A gear reducer stands on a track's table beside the motor's hood and has to be covered against overspray. The datum is the reducer's upright axis at the table's top. Its case is 90 mm square and 120 mm high. Its base plate runs from x -58 to +58 and y -95 to +95, is 22 mm thick and slides 3 mm either way in x. The hood's flat side is at x -64, and the reducer's neck passes into it. M5 threads lie at x -46 and +38, y ±117, and a fixed cover begins at x 83. A flat sheet, made separately, will be welded in at the end away from the hood; the cover must lift straight off. The track works in a spray booth, zone 2, so the cover must be earthed to the table. Sixty a year.

The hood closes one end and a welded sheet the other, so what remains is a tunnel. I fold it as a hat section from 1.9 mm DC01, with its feet turned out to the threads, where four M5 screws hold it from above.

Inside it is 202 mm wide, 6 mm clear of the base plate at each side, and 132 mm high, 12 mm above the case. It runs from half a millimetre off the hood to x 52. The hood can therefore come off without it.

The base plate is longer than that and slides out under the end. I leave that end open below, and the welded sheet closes it only above the plate. One side wall has a slot of 42 x 10 mm. The cap is powder coated after welding, with the tops of its feet masked round the four holes: there toothed washers under the screws' heads earth it to the table.

The part in FreeCAD (millimetres):

```python
"""Reducer cap. The reducer's axis stands at x 254.17, y 480; z = 0 is the table's top."""

import math

import FreeCAD as App
import Part
from FreeCAD import Vector

CLEAR = {4: 4.5, 5: 5.5, 6: 6.6, 8: 9, 10: 11, 12: 14, 16: 17.5}  # clearance holes
THIN = 1.9
COVER_GAP = 0.5
DRIVE_Y = 480
HOOD_W = 380
HOOD_FOOT = 26
CAP_OUT = 306
CAP_HALF = 101
CAP_H = 132
CAP_SLOT_AT, CAP_SLOT = (277, 52), (42, 10)
CAP_HOLES = [(x, DRIVE_Y + y) for x in (208, 292) for y in (-CAP_HALF - 16, CAP_HALF + 16)]


def folded(line, t):
    """The section of a folded sheet: the metal lies to the left of the line."""
    skin = [Vector(0, y, z) for y, z in line]
    ways = [(b - a).normalize() for a, b in zip(skin, skin[1:])]
    left = [Vector(0, -w.z, w.y) for w in ways]
    other = [p + (a + b) * (t / (1 + a.dot(b))) for p, a, b in zip(skin, left[:1] + left, left + left[-1:])]
    bends = [(2 * t, t) if a.cross(b).x > 0 else (t, 2 * t) for a, b in zip(ways, ways[1:])]
    radii = [0] + [r[0] for r in bends] + [0, 0] + [r[1] for r in bends[::-1]] + [0]
    points = skin + other[::-1]

    # each corner as the start, middle and end of its arc
    corners = []
    for i, (p, radius) in enumerate(zip(points, radii)):
        if radius == 0:
            corners.append((p, p, p))
            continue
        a = (points[i - 1] - p).normalize()
        b = (points[(i + 1) % len(points)] - p).normalize()
        half_angle = a.getAngle(b) / 2
        reach = radius / math.tan(half_angle)
        middle = p + (a + b).normalize() * (radius / math.sin(half_angle) - radius)
        corners.append((p + a * reach, middle, p + b * reach))

    edges = []
    for (start, middle, end), radius, following in zip(corners, radii, corners[1:] + corners[:1]):
        if radius:
            edges.append(Part.Arc(start, middle, end).toShape())
        edges.append(Part.LineSegment(end, following[0]).toShape())
    return Part.Face(Part.Wire(edges))


def hat(half, height, reach, t):
    """A hat section from its inside width and height, with feet out to reach."""
    return folded([(-reach, 0), (-half, 0), (-half, height), (half, height), (half, 0), (reach, 0)], t)


def slot(at, size, y):
    """An upright slot face in the plane at y, from its middle and overall size."""
    x, z = at
    r = size[1] / 2
    s = size[0] / 2 - r
    a, b = Vector(x - s, y, z - r), Vector(x + s, y, z - r)
    c, d = Vector(x + s, y, z + r), Vector(x - s, y, z + r)
    return Part.Face(Part.Wire([
        Part.LineSegment(a, b).toShape(),
        Part.Arc(b, Vector(x + s + r, y, z), c).toShape(),
        Part.LineSegment(c, d).toShape(),
        Part.Arc(d, Vector(x - s - r, y, z), a).toShape(),
    ]))


cap_in = HOOD_W / 2 + COVER_GAP
section = hat(CAP_HALF, CAP_H, CAP_HALF + HOOD_FOOT, THIN)
section.translate(Vector(cap_in, DRIVE_Y, 0))
cap = section.extrude(Vector(CAP_OUT - cap_in, 0, 0))

cap = cap.cut(slot(CAP_SLOT_AT, CAP_SLOT, DRIVE_Y - CAP_HALF).extrude(Vector(0, -THIN, 0)))
for x, y in CAP_HOLES:
    cap = cap.cut(Part.makeCylinder(CLEAR[5] / 2, 3 * THIN, Vector(x, y, -THIN)))

result = cap
Part.show(result)
```
